In the nose of an unmanned aircraft, two loaded battery sleds slide forward over a fixed floor and rest there in flight. This part is that floor.

- It bridges 194 mm between two upright frames, each 6 mm thick.
- The front frame has one slot for a 20 mm tab in the middle, 4.7 mm high, as narrow as the laser cuts it. The rear frame has two, centred 52 mm to each side and open at the top, where the sleds pass.
- The sleds are 56 mm wide and flat underneath, centred 57 mm to each side. A 30 mm tongue at the front of each enters its own slot in the front frame, with 0.3 mm of play below and above.
- Each weighs about 1 kg loaded, so it presses with 40 N at 4 g.
- The shell narrows towards the front: stay within 160 mm of width.
- Keep it light. Two are made a year.

Each sled needs a smooth strip under it, and the middle carries nothing. I use 3 mm plywood, laser cut with its tabs in one piece, so it locates itself lengthwise and sideways in both frames. Nothing holds it down, so weight it onto the floors of the slots while the glue sets: more than 0.3 mm too high at the front, it would keep the sleds' tongues out.

The floor is 152 mm wide. An opening of 154 × 72 mm with 16 mm corners takes out the middle and leaves a 40 mm strip under each sled. The sleds overhang their strips a little on both sides.

Taking a sled's 40 N as spread over the whole span, the bending moment is 40 × 194 / 8 = 970 N·mm. The strip's section modulus is 40 × 3² / 6 = 60 mm³, so the stress is 16 MPa. Birch plywood carries that, even without help from the sled's own stiffness, if its face grain runs from frame to frame. Cut the other way, the 1 mm middle ply would work almost alone, at 970 / (40 × 1² / 6), about 145 MPa, and could break.

The sum takes the strip as held at both ends. At the rear a tab lies under each sled, but at the front the one tab is in the middle, and the strip hangs on its glued edge. Half a sled's load there is 20 / (40 × 3) = 0.17 MPa in shear, which wood glue carries, so glue the whole front edge and not the tab alone. If that edge cracks, the sled sinks 0.3 mm and its tongue rests on the front frame.

CAD program (build123d, mm):

```python
"""Battery tray. The floor on which the sleds slide."""

from build123d import *

PLY = 3
PLY_THICK = 6
NOSE_FRAME_X = 160
GEAR_FRAME_X = 360
TAB = 20
PACK_Y = 57
SLED_TAIL = 30


def middle(pair):
    return (pair[0] + pair[1]) / 2


def extent(pair):
    return pair[1] - pair[0]


def about(centre, size):
    return centre - size / 2, centre + size / 2


def panel(across, up, radius=0):
    """A rectangle from and to the given coordinates."""
    across, up = sorted(across), sorted(up)
    with BuildSketch(mode=Mode.PRIVATE) as sketch, Locations((middle(across), middle(up))):
        RectangleRounded(extent(across), extent(up), radius) if radius else Rectangle(extent(across), extent(up))
    return sketch.sketch.face()


FLOOR_TABS = (-52, 52)

fore, aft = NOSE_FRAME_X + PLY_THICK / 2, GEAR_FRAME_X - PLY_THICK / 2
with BuildPart() as tray:
    with BuildSketch():
        add(panel((fore, aft), about(0, 2 * PACK_Y + SLED_TAIL + 8)))
        add(panel((fore - PLY_THICK, aft), about(0, TAB)))
        for y in FLOOR_TABS:
            add(panel((fore, aft + PLY_THICK), about(y, TAB)))
        add(panel((fore + 22, aft - 18), about(0, 2 * PACK_Y - SLED_TAIL - 12), 16), mode=Mode.SUBTRACT)
    extrude(amount=PLY)

result = tray.part
```
